The flat top deck of a turning robot base has a round hatch of 126 mm, through which fitters reach the drive below. It needs a removable lid.

- The deck is machined flat and takes four M4 screws on a 140 mm circle round the hatch's centre, at 45° to the arm's direction.
- The lid keeps board dust and dropped screws out; it carries no load beyond a hand's push.
- A motor hood on one side comes down to about 6 mm above the deck, from 50 mm off the hatch's centre outward.
- It is seen, and should match the painted arm.
- 60 a year.

A flat cover over a flat deck needs no formed shape. I laser-cut a disc from 5052-H32 sheet, deburr it and paint it.

At 152 mm across it overlaps the hatch by 13 mm all round and leaves 6 mm from the screw circle to the edge. The holes are 4.5 mm, the usual clearance for M4.

The thickness is 2 mm. That is stiff enough over 126 mm for a hand's push, and it leaves about 4 mm under the motor hood. The screws lie at 45°, away from the hood's lowest point, so their heads do not use up that gap.

The part in build123d (millimetres):

```python
"""Turret lid."""

import math
from collections import namedtuple
from build123d import *

UP = (Align.CENTER, Align.CENTER, Align.MIN)
DOWN = (Align.CENTER, Align.CENTER, Align.MAX)


def polar(r, angle, centre=(0, 0)):
    return centre[0] + r * math.cos(math.radians(angle)), centre[1] + r * math.sin(math.radians(angle))


def ring(pcd, count, start=0, centre=(0, 0)):
    return [polar(pcd / 2, start + 360 * k / count, centre) for k in range(count)]


Thread = namedtuple("Thread", "pitch clear head key sink")  # ISO 4762 heads, ISO 273 holes, counterbores
M = {2.5: Thread(0.45, 2.9, 4.5, 2, 5), 3: Thread(0.5, 3.4, 5.5, 2.5, 6), 4: Thread(0.7, 4.5, 7, 3, 7.5), 5: Thread(0.8, 5.5, 8.5, 4, 9.5),
     6: Thread(1, 6.6, 10, 5, 11), 8: Thread(1.25, 9, 13, 6, 15), 10: Thread(1.5, 11, 16, 8, 22), 12: Thread(1.75, 13.5, 18, 10, 20), 16: Thread(2, 17.5, 24, 14, 26)}
LID_D = 152
LID_T = 2
LID_SCREWS = ring(140, 4, 45)


def on(points, z, way=-1):
    """Places at height z whose own -z points into the material: down, or up if way is 1."""
    return Locations(*[Location((x, y, z), (180 if way > 0 else 0, 0, 0)) for x, y in points])


def drilled(points, z, d, depth, way=-1):
    with on(points, z, way):
        Cylinder(d / 2, depth, align=DOWN, mode=Mode.SUBTRACT)


with BuildPart() as lid:
    Cylinder(LID_D / 2, LID_T, align=UP)
    drilled(LID_SCREWS, LID_T, M[4].clear, LID_T)

result = lid.part
```
